- A soft closure for the USB-C opening beside a drone's video transmitter; 300 a year.
- Datum: the middle of the window on the flat outer face; x up, y forward, z outward, mm.
- Window: 13 along y, 7 high. The wall round it is thinned from behind to 1.2, as far as 1.5 above and below the window.
- The transmitter's side stands at z = −2.3, reaches up to x = 4.5 and gets warm.
- A hole of 2.1 diameter at x = 9.5, y = 0 can hold the part; wall 1.7.
- A second opening, a vent, runs from y = −8.2 to −16.4 at the same height. A fingernail can enter there.
- It must open without a tool, fold up out of the cable's way and not get lost.
- Wind and vibration must not open it.

Only 2.3 mm lie between the outer face and the transmitter, so the plug has to be shallow. Its neck is 1.25 mm long, just over the thinned wall, and the barb ends 1.9 mm deep, 0.4 mm short of the transmitter. The neck is 7.6 mm high in a 7 mm window and the barb 8.4 mm, so the grip comes from squeezing silicone. That material also stands the warmth.

Outside lies a plate 1 mm thick, 19 x 10 mm with rounded corners. It is set 1.5 mm to the rear, so its end reaches y = −11 and covers 2.8 mm of the vent. A nail put into the vent gets behind that end and lifts it, and no tab stands in the wind.

A 5 mm wide leash runs up to a mushroom stud at x = 9.5, with a 2 mm stem and a 3.2 mm head behind the wall. The stud ends 2.9 mm deep, and its head passes 3.4 mm above the transmitter's top. The flap folds upward on it. A two-part press mould, parted through the middle of the stud, forms the piece without slides.

The model, in CadQuery:

```python
"""Video flap. Soft plug in the left bulge, before the video unit's USB socket, with a leash above. z points outward and x up."""

import cadquery as cq

COVER_WALL = 1.5
VIDEO_WINDOW = (-46.5, 13, 4.5, 7)  # middle in y, length, lower edge in z, height; this and the other _Y and _Z values are places in the drone, with y forward from its middle and z up from the floor of the electronics bay
VIDEO_FLAP_Y, VIDEO_FLAP_SEAT = -48, 1.2  # the wall is so thin behind its barb
FLAP_L = 20
FLAP_T = 1
FLAP_GRIP, FLAP_BARB = 0.3, 0.7  # neck and barb, beyond each long edge of the window
LEASH_W = 5
ANCHOR_D = 2
VIDEO_ANCHOR_Z = 17.5
VIDEO_PORT_Z = VIDEO_WINDOW[2] + VIDEO_WINDOW[3] / 2


def both(points):
    """Points of the right side, followed by their mirror images on the left."""
    return [*points, *[(-p[0], *p[1:]) for p in reversed(points)]]


def flap_plug(window, neck, depth):
    """What enters a window, along -z: a neck as long as the wall is thick, and a barb with a lead-in behind it."""
    _, length, _, height = window
    side = [(FLAP_GRIP, 0), (FLAP_GRIP, -neck), (FLAP_BARB, -neck - 0.1), (FLAP_BARB, -neck - 0.2), (-0.2, -depth)]
    return (
        cq.Workplane("XZ")
        .polyline(both([(height / 2 + out, z) for out, z in side]))
        .close()
        .extrude(length / 2 - 0.1, both=True)
    )


def flap_anchor():
    """The mushroom stud at the end of a flap's leash, along -z through the cover's wall."""
    stem, neck = ANCHOR_D / 2, COVER_WALL + 0.3
    return (
        cq.Workplane("XZ")
        .polyline([(0, 0), (stem, 0), (stem, -neck), (stem + 0.6, -neck), (stem + 0.6, -neck - 0.3), (stem - 0.2, -neck - 1.1), (0, -neck - 1.1)])
        .close()
        .revolve(360, (0, 0, 0), (0, 1, 0))
    )


y, _, _, height = VIDEO_WINDOW
leash = VIDEO_ANCHOR_Z - VIDEO_PORT_Z

plate = (
    cq.Workplane("XY")
    .center(0, VIDEO_FLAP_Y - y)
    .rect(height + 3, FLAP_L - 1)
    .extrude(FLAP_T)
    .edges("|Z")
    .fillet(1.5)
)
strap = (
    cq.Workplane("XY")
    .center(leash / 2, 0)
    .slot2D(leash + LEASH_W, LEASH_W)
    .extrude(FLAP_T)
)

result = (
    plate.union(strap)
    .union(flap_plug(VIDEO_WINDOW, VIDEO_FLAP_SEAT + 0.05, VIDEO_FLAP_SEAT + 0.7))
    .union(flap_anchor().translate((leash, 0, 0)))
)
```
